A central pinion (11 teeth, module 1.25, 20 degrees, profile shift +0.4) drives two cranks of a robot reducer at 3:1, each through one of these gears at a centre distance of 27.5 mm. Heights are from the face of the crank's bearing, on which the gear stands: the pinion's teeth run from 5.5 to 18 mm, the crank's ten-tooth spline (module 1, 25 degrees, profile shift +0.35, 11.8 mm across) starts at 7.5 mm, a circlip holds the gear down at 12.5 mm, and below 5.5 mm only a 19 mm passage is free, widening above to a 45 mm pocket. In an emergency stop a tooth takes 500 N; tooth play of 0.1 mm in the mesh is acceptable, both cranks must be in phase though the gears are the same part, and the year's need is 24,000.

The ratio and the centres settle the teeth: 33 of module 1.25, with a shift of -0.4 to match the pinion, 42.75 mm over the tips. They are 6 mm wide, and 500 N bends them at about 200 MPa, easy for carburised 16MnCr5.

Since 0.1 mm of play is allowed, I thin the teeth by 0.05 mm, hob them, and leave them unground after hardening. Only the faces are ground.

The toothed rim must sit above the narrow passage, so a hub 16 mm across and 6.5 mm long reaches down to the bearing. Its bore is broached with ten spline spaces, 0.005 mm of play on the flanks, and a 12.6 mm mouth leads it onto the crank. The gear is hobbed on that spline, so one space lines up with one tooth. A 2 mm dimple marks that tooth, and with it the fitter times both cranks.

The part in build123d (millimetres):

```python
"""Spur gear. Z = 0 is the underside of the toothed rim, 6.5 mm above the bearing's face; GEAR_Z and CONE_END count from the plane between the crank's two eccentrics."""

from math import acos, cos, degrees, hypot, pi, radians, sin, tan
from build123d import *

MODULE = 1.25
PRESSURE_ANGLE = 20
SHIFT = 0.4
BACKLASH = 0.05  # off each wheel's teeth, which are carburised after hobbing instead of ground
GEAR_TEETH, GEAR_T = 33, 6
MARK_R, MARK_D, MARK_DEPTH = 17, 2, 0.6  # timing mark: those of the two gears point the same way
GEAR_D = MODULE * (GEAR_TEETH + 2 - 2 * SHIFT)
SPLINE_MODULE = 1
SPLINE_TEETH = 10
SPLINE_ANGLE = 25
SPLINE_SHIFT = 0.35
SPLINE_BORE, SPLINE_MAJOR, SPLINE_PLAY = 10, 12.1, 0.005  # a transition fit on the flanks: the gear taps on
BAND_H = 20
CONE_W = 9
WASHER_T = 1
BREAK = 0.3
CAM_W = BAND_H / 2
CONE_END = CAM_W + WASHER_T + CONE_W
GEAR_Z = 26.5
GEAR_HUB_D, GEAR_HUB_H, GEAR_HUB_FILLET, GEAR_MOUTH = 16, GEAR_Z - CONE_END, 1, 12.6  # the hub stands on the bearing's cone


def polar(radius, angle):
    return radius * cos(radians(angle)), radius * sin(radians(angle))


GEAR_HUB = [(GEAR_HUB_D, -GEAR_HUB_H, BREAK), (GEAR_HUB_D, 0, "R", GEAR_HUB_FILLET), (2 * GEAR_HUB_D, 0)]


def trace(outline):
    """A closed outline with its corners worked out: (radius, height, centre of the arc that ends there or None)."""
    corners, points = [Vector(c[0] / 2, c[1]) for c in outline], []
    for k, (corner, (_, _, *edge)) in enumerate(zip(corners, outline)):
        if not edge:
            points.append((corner.X, corner.Y, None))
            continue
        back, on = (corners[k - 1] - corner).normalized(), (corners[(k + 1) % len(corners)] - corner).normalized()
        half, rounded = acos(back.dot(on)) / 2, edge[0] == "R"
        leg = edge[1] / tan(half) if rounded else edge[0]
        start, end, centre = corner + back * leg, corner + on * leg, corner + (back + on).normalized() * (leg / cos(half))
        points += [(start.X, start.Y, None), (end.X, end.Y, (centre.X, centre.Y) if rounded else None)]
    return points


def half_section(outside, inside=None):
    """The sketch on XZ between two outlines, or between one outline and the axis."""
    points = trace(outside + (inside or [(0, outside[0][1]), (0, outside[-1][1])])[::-1])
    with BuildSketch(Plane.XZ) as section:
        with BuildLine():
            for (r0, z0, _), (r1, z1, centre) in zip(points, points[1:] + points[:1]):
                if centre:
                    left = (r0 - centre[0]) * (z1 - centre[1]) > (z0 - centre[1]) * (r1 - centre[0])
                    RadiusArc((r0, z0), (r1, z1), hypot(r0 - centre[0], z0 - centre[1]) * (-1 if left else 1))
                else:
                    Line((r0, z0), (r1, z1))
        make_face()
    return section.sketch


def flank(module, teeth, pressure_angle, shift, thinning, root_d, tip_d):
    """One involute flank from root to tip: (radius, degrees from the tooth's middle)."""
    angle = radians(pressure_angle)
    base = module * teeth / 2 * cos(angle)
    at_base = (pi / 2 + 2 * shift * tan(angle) - thinning / module) / teeth + tan(angle) - angle
    start = max(base, root_d / 2)
    radii = [start + (tip_d / 2 - start) * (k / 6) ** 1.5 for k in range(7)]
    return [(r, degrees(at_base - tan(acos(base / r)) + acos(base / r))) for r in radii]


def toothed(module, teeth, pressure_angle, shift, thinning, tip_d, root_d=None):
    """The outline of an involute wheel, with a tooth on +X."""
    root = (root_d or module * (teeth - 2.5 + 2 * shift)) / 2
    side, pitch = flank(module, teeth, pressure_angle, shift, thinning, 2 * root, tip_d), 360 / teeth
    with BuildSketch() as wheel:
        with BuildLine():
            for at in (k * pitch for k in range(teeth)):
                for way in (-1, 1):
                    Spline([polar(r, at + way * a) for r, a in side])
                    if side[0][0] > root:
                        Line(polar(root, at + way * side[0][1]), polar(side[0][0], at + way * side[0][1]))
                ThreePointArc([polar(tip_d / 2, at + way * side[-1][1]) for way in (-1, 0, 1)])
                ThreePointArc([polar(root, at + a) for a in (side[0][1], pitch / 2, pitch - side[0][1])])
        make_face()
    return wheel.sketch


with BuildPart() as gear:
    extrude(toothed(MODULE, GEAR_TEETH, PRESSURE_ANGLE, -SHIFT, BACKLASH, GEAR_D), GEAR_T)
    revolve(half_section([*GEAR_HUB, (GEAR_HUB_D, GEAR_T / 2)]), Axis.Z)
    with Locations(Plane.XY.rotated((180, 0, 0)).offset(GEAR_HUB_H)):
        CounterSinkHole(SPLINE_BORE / 2 - BREAK, GEAR_MOUTH / 2, GEAR_HUB_H, 90)
    # Splined bore, one space timed to the tooth on +X
    spline = toothed(SPLINE_MODULE, SPLINE_TEETH, SPLINE_ANGLE, SPLINE_SHIFT, -SPLINE_PLAY, SPLINE_MAJOR, SPLINE_BORE)
    extrude(spline, GEAR_T + GEAR_HUB_H, both=True, mode=Mode.SUBTRACT)
    with Locations((MARK_R, 0, GEAR_T)):
        Cone(0, MARK_D / 2, MARK_DEPTH, align=(Align.CENTER, Align.CENTER, Align.MAX), mode=Mode.SUBTRACT)

result = gear.part
```
